- Turns the toothed ring of a vehicle's load table; 3,000 needed a year.
- The ring: module 2, 20°, 25 mm wide. The pinion has 40 teeth.
- Datum: the front face of the drive's output flange. The ring's middle lies 18 mm ahead of it.
- The flange offers a central recess, 20 mm across and 5 mm deep, with a 0.5 mm chamfer at its mouth, and eight M8 threads, 12 mm deep, on a 42 mm circle.
- Fixed screw heads, out to 84 mm diameter, end 0.5 mm behind the datum.
- The mounted pinion must pass through an 86 mm bore.
- Torque: 35 N m continuous, 110 N m at each start, both ways.
- It runs in the open, in cardboard dust, indoors.

At a 40 mm pitch radius, 110 N m is 2,750 N on the teeth. Over the ring's 25 mm the root bending stress is about 2,750 / (25 × 2 × 0.39) = 141 MPa, easy for quenched and tempered 42CrMo4. Dust is the harder enemy, so the hobbed teeth are induction hardened.

The toothed part is 30 mm wide, 2.5 mm more than the ring at each end. Its 83.96 mm tip passes the 86 mm bore. Each tooth is thinned by 0.03 mm for running play.

Behind the teeth a hub of 60 mm, 3 mm long, holds them 3.5 mm clear of the fixed screw heads. Being smaller than the 75 mm root circle, it also lets the hob run out.

A 19.97 mm spigot centres the pinion. Eight M8 screws sit in 13.5 mm counterbores with 10 mm of metal under their heads; 9.75 mm remains between counterbores and tooth roots.

The part in build123d (millimetres):

```python
"""Pinion. z = 0 is the front face of the output flange; the teeth lie ahead of it, toward -z."""

import math
from build123d import *

LEAD, EDGE, ROOT = 0.5, 0.3, -0.5  # lead-in chamfer, edge break, radius in a shoulder (negative: round)
SLIP = 0.03
CLEAR = {2.5: 2.9, 3: 3.4, 4: 4.5, 5: 5.5, 6: 6.6, 8: 9}
MODULE, TEETH, PRESSURE_ANGLE, BACKLASH = 2, 40, 20, 0.03
TIP_D, FACE_W, TIP_CHAMFER, TOOTH_FILLET = 83.96, 30, 1, 0.4
HUB_D, HUB_L, PINION_BORE = 60, 3, 25.5
PINION_L = FACE_W + HUB_L
PINION_WEB, PINION_HOLE, PINION_SINK = 10, 14, 13.5  # metal under the screws
OUTPUT_PCD = 42
OUTPUT_RECESS = 20
RECESS_L = 5


def tan(degrees):
    return math.tan(math.radians(degrees))


def polar(r, degrees):
    return r * math.cos(math.radians(degrees)), r * math.sin(math.radians(degrees))


def circle_of(d, count, start=0):
    return [polar(d / 2, start + 360 * k / count) for k in range(count)]


OUTPUT_HOLES = circle_of(OUTPUT_PCD, 8)
PINION_OUTSIDE = [(TIP_D / 2, -PINION_L, TIP_CHAMFER), (TIP_D / 2, -HUB_L, TIP_CHAMFER), (HUB_D / 2, -HUB_L, ROOT), (HUB_D / 2, 0, LEAD),
                  ((OUTPUT_RECESS - SLIP) / 2, 0, ROOT), ((OUTPUT_RECESS - SLIP) / 2, RECESS_L - 1, LEAD)]
PINION_INSIDE = [(PINION_HOLE / 2, RECESS_L - 1, EDGE), (PINION_HOLE / 2, -PINION_WEB), (PINION_BORE / 2, -PINION_WEB, ROOT), (PINION_BORE / 2, -PINION_L, LEAD)]


def eased(points):
    """A closed outline with its corners chamfered or rounded: (r, z, radius of the arc that ends there, + turning left, or 0)."""
    path = []
    for before, (r, z, *size), after in zip(points[-1:] + points[:-1], points, points[1:] + points[:1]):
        if not size:
            path.append((r, z, 0))
            continue
        corner = Vector(r, z)
        back, on = (Vector(*before[:2]) - corner).normalized(), (Vector(*after[:2]) - corner).normalized()
        leg = size[0] if size[0] > 0 else -size[0] / tan(back.get_angle(on) / 2)
        start, end = corner + back * leg, corner + on * leg
        path += [(start.X, start.Y, 0), (end.X, end.Y, math.copysign(min(size[0], 0), on.cross(back).Z))]
    return path


def section(points, plane=Plane.XZ):
    """A sketch through such corners: half of a round piece, unless another plane is named."""
    path = eased(list(points))
    with BuildSketch(plane) as half:
        with BuildLine():
            for (*start, _), (*end, radius) in zip(path[-1:] + path[:-1], path):
                if math.dist(start, end) > 1e-6:
                    RadiusArc(tuple(start), tuple(end), -radius) if radius else Line(tuple(start), tuple(end))
        make_face()
    return half.sketch


def from_front(points, z):
    return [Location((x, y, z), (180, 0, 0)) for x, y in points]


def tooth_gap():
    """The room between two involute teeth, about the x axis."""
    pitch_r, angle = MODULE * TEETH / 2, math.radians(PRESSURE_ANGLE)
    base_r, root_r, out_r = pitch_r * math.cos(angle), pitch_r - 1.25 * MODULE, pitch_r + 1.2 * MODULE

    def half_gap(r):
        roll = math.acos(min(base_r / r, 1))
        return math.degrees((math.pi * MODULE / 2 + BACKLASH) / (2 * pitch_r) + math.tan(roll) - roll - math.tan(angle) + angle)

    radii = [root_r + TOOTH_FILLET + (out_r - root_r - TOOTH_FILLET) * (k / 6) ** 1.5 for k in range(7)]
    upper = [polar(r, half_gap(r)) for r in radii]
    lower = [(x, -y) for x, y in upper]
    floor_x, floor_y = polar(root_r, half_gap(root_r) - math.degrees(TOOTH_FILLET / root_r))
    with BuildSketch() as gap:
        with BuildLine():
            floor = ThreePointArc((floor_x, -floor_y), (root_r, 0), (floor_x, floor_y))
            TangentArc(floor @ 1, upper[0], tangent=floor % 1)
            TangentArc(floor @ 0, lower[0], tangent=-(floor % 0))
            Spline(upper)
            Spline(lower)
            Line(upper[-1], lower[-1])
        make_face()
    return gap.sketch


gap = tooth_gap()
with BuildPart() as pinion:
    revolve(section(PINION_OUTSIDE + PINION_INSIDE), Axis.Z)
    with Locations(*from_front(OUTPUT_HOLES, -PINION_L)):
        CounterBoreHole(CLEAR[8] / 2, PINION_SINK / 2, PINION_L - PINION_WEB)
    with BuildSketch(Plane.XY.offset(-PINION_L - 1)):
        with PolarLocations(0, TEETH, 180 / TEETH):
            add(gap)
    extrude(amount=FACE_W + 2, mode=Mode.SUBTRACT, clean=False)

result = pinion.part
```
